A patient stands in a waist ring that two lift arms carry, one each side. Design the frame that joins ring and arms behind the patient's back.

Datum: ring's top face, centre line, waist axis. The ring is hollow steel, 50 deep, with flat sides at 355 either side, ending 455 behind the axis. Each arm bolts to two steel lugs, welded to your part's outside. Their outer faces are 93 apart, centred 410 behind the axis, from the ring's underside to 82 above its top. Column faces stand at 425 either side.

A hand valve on the ring, 410 behind the axis, rises 80 and needs room for a hand above it. Stay at least 280 behind the axis. The therapist wants a rest for notes, with a pad of 600 x 111.

The load is 1.5 kN at the waist axis. During assembly the ring hangs here from a hoist. 30 a year.

An upturned U does both jobs: its legs carry the lugs and its top is the rest for notes. It is 5 mm S235, cut by laser, with the shoulders rolled to an inside radius of 50, and welded to the ring.

The legs lie flat against the ring's sides and run down its full 50 depth, so they can be welded to both ring plates and the rim. Each leg is 155 wide. The load hangs 410 ahead of the arms: 1,510 x 0.41 / 2 = 310 N m a leg. Taken edgewise, 5 x 155² / 6 = 20,000 mm³ gives 15 MPa.

The top rises 17 degrees toward a round rear edge. Its underside stays about 140 above the valve, enough for a hand. Its front edge is 300 behind the waist axis.

A tapped M8 hole in each leg takes an eye bolt for the hoist. These two alone don't hold the ring level: with its frame it balances about 200 ahead of them, and would tip nose down. That point is 200 behind the waist axis, where this frame may not reach. So a third eye bolt goes into the tapped M8 hole in the ring's top, on the centre line 378 ahead of the waist axis, which is free until the control box is fitted. It stands 778 ahead of the other two and takes 200 / 778, about a quarter of the weight. All three are slung before the ring is lifted, with the front sling set so that the ring hangs level. Each leg also has an arched opening, 86 wide, above the lugs.

CAD program (OpenSCAD, mm):

```openscad
// Bridge. x runs across from the centre line, y to the rear, z up from the floor: the waist axis is at y = -330, the ring's top face at z = 940.

$fn = 96;
eps = 0.01;

ARM_TOP = 1030;
RING_R = 355;
RING_TOP = 940;
RING_DEPTH = 50;
RING_LOW = RING_TOP - RING_DEPTH;
BRIDGE_T = 5;
BRIDGE_R = 50;
BRIDGE_EDGE = [-30, 1132];
BRIDGE_SLOPE = 17;
BRIDGE_SIDE = 162;
BRIDGE_DEPTH = 290;
BRIDGE_X = RING_R + BRIDGE_T;
BRIDGE_HOLE = [67, 1042];
BRIDGE_HOLE_R = 43;
LEG_SCREW = [70, 987];

flat = BRIDGE_X - BRIDGE_R - BRIDGE_T;

// The rear edge's arc, through both rear corners and the middle of the desk
rise = BRIDGE_DEPTH - BRIDGE_SIDE;
rear_r = (flat * flat + rise * rise) / (2 * rise);
rear_angle = asin(flat / rear_r);

// [y, z] of a point v up the slope and w square to the desk
function on_desk(v, w) = BRIDGE_EDGE + [
    v * cos(BRIDGE_SLOPE) - w * sin(BRIDGE_SLOPE),
    v * sin(BRIDGE_SLOPE) + w * cos(BRIDGE_SLOPE)
];

function arc(r, from, to, steps) = [
    for (i = [0 : steps])
        let (a = from + (to - from) * i / steps)
        r * [cos(a), sin(a)]
];

module desk() {
    translate([0, 0, -BRIDGE_T])
        linear_extrude(BRIDGE_T)
            polygon(concat(
                [[-flat, 0], [flat, 0]],
                [for (p = arc(rear_r, 90 - rear_angle, 90 + rear_angle, $fn))
                    p + [0, BRIDGE_DEPTH - rear_r]]
            ));
}

// Quarter bend from the desk down to the leg, lapping into the desk
module bend() {
    centre = [flat, -BRIDGE_R - BRIDGE_T];
    translate([0, BRIDGE_SIDE, 0])
        rotate([90, 0, 0])
            linear_extrude(BRIDGE_SIDE)
                polygon(concat(
                    [for (p = arc(BRIDGE_R + BRIDGE_T, 0, 90, 36)) centre + p],
                    [[flat - eps, 0], [flat - eps, -BRIDGE_T]],
                    [for (p = arc(BRIDGE_R, 90, 0, 36)) centre + p]
                ));
}

module leg() {
    w = -BRIDGE_R - BRIDGE_T;
    knee = [for (v = [0, BRIDGE_SIDE]) on_desk(v, w)];
    lap = [for (v = [0, BRIDGE_SIDE]) on_desk(v, w + eps)];
    left = BRIDGE_HOLE[0] - BRIDGE_HOLE_R;
    right = BRIDGE_HOLE[0] + BRIDGE_HOLE_R;

    translate([RING_R, 0, 0])
        rotate([90, 0, 90])
            linear_extrude(BRIDGE_T)
                difference() {
                    polygon([
                        [knee[0][0], RING_LOW], [knee[1][0], RING_LOW],
                        knee[1], lap[1], lap[0], knee[0]
                    ]);
                    polygon(concat(
                        [[left, ARM_TOP], [right, ARM_TOP]],
                        [for (p = arc(BRIDGE_HOLE_R, 0, 180, 72)) BRIDGE_HOLE + p]
                    ));
                    // takes an eye bolt for the hoist, slung with a third at the ring's front, and then a plain screw
                    translate(LEG_SCREW) circle(d = 8);
                }
}

module bridge() {
    union() {
        translate([0, BRIDGE_EDGE[0], BRIDGE_EDGE[1]])
            rotate([BRIDGE_SLOPE, 0, 0]) {
                desk();
                bend();
                mirror([1, 0, 0]) bend();
            }
        leg();
        mirror([1, 0, 0]) leg();
    }
}

bridge();
```
